On top of a vacuum pump's motor sits an open plastic box with 220 V terminals and a run capacitor, and it needs a removable cover that keeps fingers, dust and splashes out. The box's rim is 92 mm square with 6 mm corner radii, round an 81 mm square opening whose corners are cut off by 13.5 mm; on it lies a foam gasket, 1.5 mm thick and to be squeezed to 1 mm, and pilot holes for 3.9 mm tapping screws stand at the corners of a 75 mm square. From the centre of the rim's top face, the capacitor, its upright edges rounded to 3 mm, covers x from -28 to 16 mm and y from -35 to 23 mm and rises 6.5 mm, with 50 mm free above the rim; allow 85 °C inside, and plan for 3,000 a year.

The capacitor stands higher than the rim, so a flat lid would land on it. The middle is therefore raised to 11 mm overall, with 8.5 mm of room inside. Over the squeezed gasket the capacitor rises 5.5 mm into that room, which leaves 3 mm above it.

Live mains parts call for a flame-retardant insulator, and a plastic lid needs no earth wire. PC-ABS V0 is injection moulded with a 2.5 mm top. The sloping sides of the raised panel and 2° on the outer edge let it leave the mould without slides.

The panel's corners are cut by 13.5 mm to make way for the screw heads, which sit in recesses 8.4 mm wide and 1 mm deep. Under them the corners are solid, so tightening does not bend a thin wall. Along the sides the lid meets the foam on a strip only 2.5 mm wide. That takes less force to squeeze than the full 5.5 mm rim, which helps with screws 75 mm apart.

The model, in CadQuery:

```python
"""Box lid. z = 0 is its underside, on the squeezed gasket, 1 mm above the rim's top face."""

import cadquery as cq

DIE_DRAFT = 2
CLEAR = {4: 4.5, 5: 5.5, 6: 6.6}
BOX_WALL = 2.5
LID_W, LID_T, LID_RISE, LID_PANEL, LID_CORNER, LID_SLOPE = 92, 5, 6, 81, 13.5, 42
LID_SCREWS = [(x, y) for x in (-37.5, 37.5) for y in (-37.5, 37.5)]
LID_R = 6


def octagon(width, corner):
    return cq.Sketch().rect(width, width).vertices().chamfer(corner)


def lid_plate():
    return cq.Sketch().rect(LID_W, LID_W).vertices().fillet(LID_R)


def lid_room():
    room = (
        cq.Workplane("XY")
        .placeSketch(octagon(LID_W - 2 * BOX_WALL, 18))
        .extrude(LID_T - BOX_WALL, taper=DIE_DRAFT)
    )
    panel = (
        cq.Workplane("XY")
        .placeSketch(octagon(LID_PANEL, LID_CORNER))
        .extrude(LID_T + LID_RISE - BOX_WALL, taper=34)
    )
    return room.union(panel).faces(">Z").edges().fillet(1)


lid = (
    cq.Workplane("XY")
    .placeSketch(lid_plate())
    .extrude(LID_T, taper=DIE_DRAFT)
    .faces(">Z").edges().fillet(1.5)
)
panel = (
    cq.Workplane("XY", origin=(0, 0, LID_T))
    .placeSketch(octagon(LID_PANEL, LID_CORNER))
    .extrude(LID_RISE, taper=LID_SLOPE)
)
lid = lid.union(panel).faces(">Z").edges().fillet(1)
lid = lid.cut(lid_room())

seats = (
    cq.Workplane("XY", origin=(0, 0, LID_T))
    .pushPoints(LID_SCREWS)
    .circle(4.2)
    .extrude(-1)
)
cone = cq.Solid.makeCone(CLEAR[4] / 2, CLEAR[4] / 2 + 0.1, LID_T)
holes = cq.Workplane("XY").pushPoints(LID_SCREWS).eachpoint(lambda loc: cone.moved(loc))
lid = lid.cut(seats).cut(holes)

result = lid
```
